Between two grippers that can close up to 38 mm apart, an optical sensor is to look straight down. The piece to design carries it on one gripper's side wall. Take the first of two M4 threads in that wall as datum; the second is 10 mm along. The sensor's two M3 screws lie 13 mm lower, at 3 and 21 mm along. Its body, 14 mm thick with 3 mm of screw head outside, covers the area from 3 mm before the datum to 39 mm beyond, and from 1 to 25 mm below it. The M3 screws are 25 mm long. It carries only the sensor's 60 g, in coolant mist, and 25 are made a year.

Sensor and screw heads take 17 of the 38 mm, which leaves 21. A block 16 mm thick keeps 5 mm free from the other gripper.

The sensor's body overlaps the heads of the M4 screws, so these go in first, in counterbores 4.5 mm deep, and the sensor lies flat over them. Its M3 screws enter threads cut right through the block. They pass 14 mm of sensor and hold in 11 mm of aluminium, ample for 60 g.

The face is 38 × 36 mm, which surrounds all four holes and backs most of the sensor. With one block per head, milling from 6061 bar is the plain choice. Anodising protects it from the mist, and 2 mm chamfers along four edges keep them from catching cables.

CAD program (build123d, mm):

```python
"""Sensor block.

The origin is the middle of the face that lies on the gripper's wall; Z is up, and the block stands out toward -X.
The datum, the first M4 thread, lies at y = -12, z = 8, and "along" runs toward +Y, to the left as one faces the wall.
"""

import math
from collections import namedtuple
from functools import cache
from build123d import *

LEFT = (-1, 0, 0)
BOTH = (-1, 1)
Metric = namedtuple("Metric", "pitch clear head key sink")
M = {3: Metric(0.5, 3.4, 5.5, 2.5, 6.5), 4: Metric(0.7, 4.5, 7, 3, 7.5), 5: Metric(0.8, 5.5, 8.5, 4, 10), 6: Metric(1, 6.6, 10, 5, 11),
     8: Metric(1.25, 9, 13, 6, 14.5), 10: Metric(1.5, 11, 16, 8, 17.5), 12: Metric(1.75, 13.5, 18, 10, 20)}
DRILL_POINT = 118
REAM_STOCK = 0.15
M4_SINK = 4.5
SENSOR_BLOCK = (16, 38, 36)
SENSOR_SCREW_Y = 9
SENSOR_Z = -5
SENSOR_FOOT_YS, SENSOR_FOOT_Z = (-12, -2), 8
Drilling = namedtuple("Drilling", "how d depth at out through lead pitch")


def drilled(d, depth, out, points, through=True, lead=0):
    return [Drilling("drill", d, depth, p, out, through, lead, 0) for p in points]


def tapped(d, depth, out, points, through=False, pitch=0):
    return [Drilling("tap", d, depth, p, out, through, 0, pitch or M[d].pitch) for p in points]


def counterbored(size, sink, thickness, out, points):
    return [Drilling("flat", M[size].sink, sink, p, out, False, 0, 0) for p in points] + drilled(M[size].clear, thickness, out, points)


def pilot_hole(hole):
    """Diameter and depth of what the drill leaves before a tap or reamer follows."""
    if hole.how == "tap":
        return round((hole.d - hole.pitch) * 20) / 20, hole.depth + 3 * hole.pitch * (not hole.through)
    if hole.how == "ream":
        return round((hole.d - REAM_STOCK) * 20) / 20, hole.depth + 1 * (not hole.through)
    return hole.d, hole.depth


@cache
def hole_shape(hole):
    r, (core, deep) = hole.d / 2, pilot_hole(hole)
    outline = [(0, 0), (r + hole.lead, 0), (r, -hole.lead), (r, -hole.depth)]
    if hole.through or hole.how in ("flat", "bore"):
        outline += [(0, -hole.depth)]
    else:
        outline += [(core / 2, -hole.depth), (core / 2, -deep), (0, -deep - core / 2 / math.tan(math.radians(DRILL_POINT / 2)))]
    with BuildPart() as shape:
        with BuildSketch(Plane.XZ):
            Polygon(*dict.fromkeys(outline), align=None)
        revolve(axis=Axis.Z)
    return shape.part


def facing(at, out):
    return Location(Plane(at, z_dir=out))


def make_holes(table):
    add([facing(h.at, h.out) * hole_shape(h._replace(at=None, out=None)) for h in table], mode=Mode.SUBTRACT)


SENSOR_BLOCK_HOLES = [
    *counterbored(4, M4_SINK, SENSOR_BLOCK[0], LEFT, [(-SENSOR_BLOCK[0], y, SENSOR_FOOT_Z) for y in SENSOR_FOOT_YS]),
    *tapped(3, SENSOR_BLOCK[0], LEFT, [(-SENSOR_BLOCK[0], s * SENSOR_SCREW_Y, SENSOR_Z) for s in BOTH], through=True),
]


@cache
def make_sensor_block():
    with BuildPart() as block:
        Box(*SENSOR_BLOCK, align=(Align.MAX, Align.CENTER, Align.CENTER))
        chamfer(block.edges().filter_by(Axis.X), 2)
        make_holes(SENSOR_BLOCK_HOLES)
    return block.part


result = make_sensor_block()
```
